Design the cover for the top and sides of a chiller's upper housing, within 220 mm of width and 475 mm of height above the bench; it goes on from the rear, over tank and pump, and must be earthed, as users touch it. With depths from the housing's front, the deck offers a lip along each side, 1.5 mm thick with its inner face 106.75 mm from the middle, hanging from 313 down to 307 mm high and running from 84 to 425.5 deep, and a rear plate has its face at 431 deep with fixings at ±98, 355, 390 and 425 high, the outer two shared with a plastic frame that covers the rear from 432. In front a control bezel leans back 10°, its rear edge running from 30.5 deep at 305 high to 60 deep at 475, with a 3 mm lip to be lapped; users reach through the top into a funnel with a mouth of 167 x 140 mm, centred 171 deep, and 2,500 hoods are needed a year.

Since the hood comes on from the rear, its section must stay the same along its length. I fold one sheet of 1 mm stainless steel into a channel 219 mm wide and end each side in an open hem. The hems slide along the deck's lips, with a 2 mm gap for 1.5 mm of metal. If someone pulls the hood up, the hems catch on the lips within 1 mm, so the sides need no screws.

Two tabs 92 mm high turn inwards at the rear and lie on the plate. Each has three 4 mm holes. The outer two share the plastic frame's screws, and the middle one takes a screw straight on the metal, which earths the hood.

The front edge is cut at the bezel's 10°, leaves a gap of 0.6 mm and covers 2.4 mm of the lip.

The opening matches the funnel's mouth. Its edges are broken by 0.3 mm, because hands pass through it. Laser and press brake make the rest without a tool of its own.

The part in OpenSCAD (millimetres):

```openscad
// Hood.

$fn = 96;

WIDTH = 220;
DEPTH = 458;
HEIGHT = 475;
MID = DEPTH / 2;
HEAD = 305;
// stainless panels: thickness, outer face, radius inside the long edges
SKIN = 1;
SKIN_X = WIDTH / 2 - 0.5;
SKIN_R = 4.5;
BEND_R = 1.5;
RELIEF = 1.5;
HEM_R = 1;
HEM_H = 5.5;
HOOD_END = 432;
HOOD_TOP = HEIGHT - 0.5;
LID_W = 167;
LID_L = 140;
LID_R = 1;
LID_Y = 171;
LEAN = 10;
BEZEL_T = 30;
CLEAR = 4;
DEBURR = 0.3;
SIDES = [-1, 1];
eps = 0.01;

middle = (HEAD + HEIGHT) / 2;
tab = 92;
start = BEZEL_T + 1.6;
end = HOOD_END - 0.3;

// x and z of the holes in the tabs
HOOD_SCREWS = [for (i = SIDES, j = SIDES) [i * 196 / 2, middle + j * 70 / 2]];
BOND_SCREWS = [for (s = SIDES) [s * 98, middle]];  // metal on metal: they earth the hood

function unit(v) = v / norm(v);
function left(v) = [-v[1], v[0]];

// Straight runs from corner to corner, joined by square left-hand bends.
// The line runs inset to the left of the corners; radius is that of the bends at the corners' own line.
function rounded(points, radius, inset = 0) =
    let (n = len(points))
    [
        points[0] + inset * left(unit(points[1] - points[0])),
        for (i = [1 : n - 2])
            let (
                before = unit(points[i] - points[i - 1]),
                after = unit(points[i + 1] - points[i]),
                centre = points[i] + radius * (after - before)
            )
            for (a = [0 : 360 / $fn : 90])
                centre + (radius - inset) * (before * sin(a) - after * cos(a)),
        points[n - 1] + inset * left(unit(points[n - 1] - points[n - 2]))
    ];

// Section of bent sheet. The metal lies to the left of the corners; r is the radius inside the bends.
module folded(corners, t, r) {
    inside = rounded(corners, r + t, t);
    polygon(concat(
        rounded(corners, r + t),
        [for (i = [len(inside) - 1 : -1 : 0]) inside[i]]
    ));
}

module both_sides() {
    children();
    mirror([1, 0, 0]) children();
}

// The foot of a stainless panel, turned in and up
module hem(foot) {
    inner = SKIN_X - 2 * (SKIN + HEM_R);
    folded([[inner, foot + HEM_H], [inner, foot], [SKIN_X, foot], [SKIN_X, foot + 3 * HEM_H]], SKIN, HEM_R);
}

module skin() {
    foot = HEAD + HEM_H;
    translate([0, end, 0])
        rotate([90, 0, 0])
            linear_extrude(end - start) {
                folded([[SKIN_X, foot], [SKIN_X, HOOD_TOP], [-SKIN_X, HOOD_TOP], [-SKIN_X, foot]], SKIN, SKIN_R);
                both_sides() hem(HEAD);  // hems that slide along the deck's lips
            }
}

// Tab under the rear frame
module rear_tab() {
    translate([0, 0, middle - tab / 2])
        linear_extrude(tab)
            folded([[SKIN_X, MID], [SKIN_X, HOOD_END], [91, HOOD_END]], SKIN, BEND_R);
}

// Block with the opening's outline, its corner radius going from r1 to r2
module lid_block(z, h, r1, r2) {
    hull()
        for (i = SIDES, j = SIDES)
            translate([i * (LID_W / 2 - LID_R), LID_Y + j * (LID_L / 2 - LID_R), z])
                cylinder(h = h, r1 = r1, r2 = r2);
}

// Opening over the funnel, its edges broken above and below, as hands reach through it
module lid_opening() {
    flare = DEBURR + eps;
    lid_block(HOOD_TOP - SKIN - eps, SKIN + 2 * eps, LID_R, LID_R);
    lid_block(HOOD_TOP - DEBURR, flare, LID_R, LID_R + flare);
    lid_block(HOOD_TOP - SKIN - eps, flare, LID_R + flare, LID_R);
}

module holes(places, d, depth = 6) {
    for (p = places)
        translate([p[0], HOOD_END, p[1]])
            rotate([90, 0, 0])
                cylinder(d = d, h = 2 * depth, center = true);
}

module hood() {
    difference() {
        union() {
            difference() {
                skin();
                // relief beside the tabs
                translate([0, HOOD_END, middle])
                    cube([2 * WIDTH, 2 * (SKIN + BEND_R), tab + 2 * RELIEF], center = true);
            }
            both_sides() rear_tab();
        }
        // leaning front, behind the bezel
        translate([0, 0, HEAD])
            rotate([90 - LEAN, 0, 0])
                translate([-WIDTH, 90 - WIDTH, -BEZEL_T - 0.6])
                    cube([2 * WIDTH, 2 * WIDTH, WIDTH]);
        lid_opening();
        holes(concat(HOOD_SCREWS, BOND_SCREWS), CLEAR);
    }
}

hood();
```
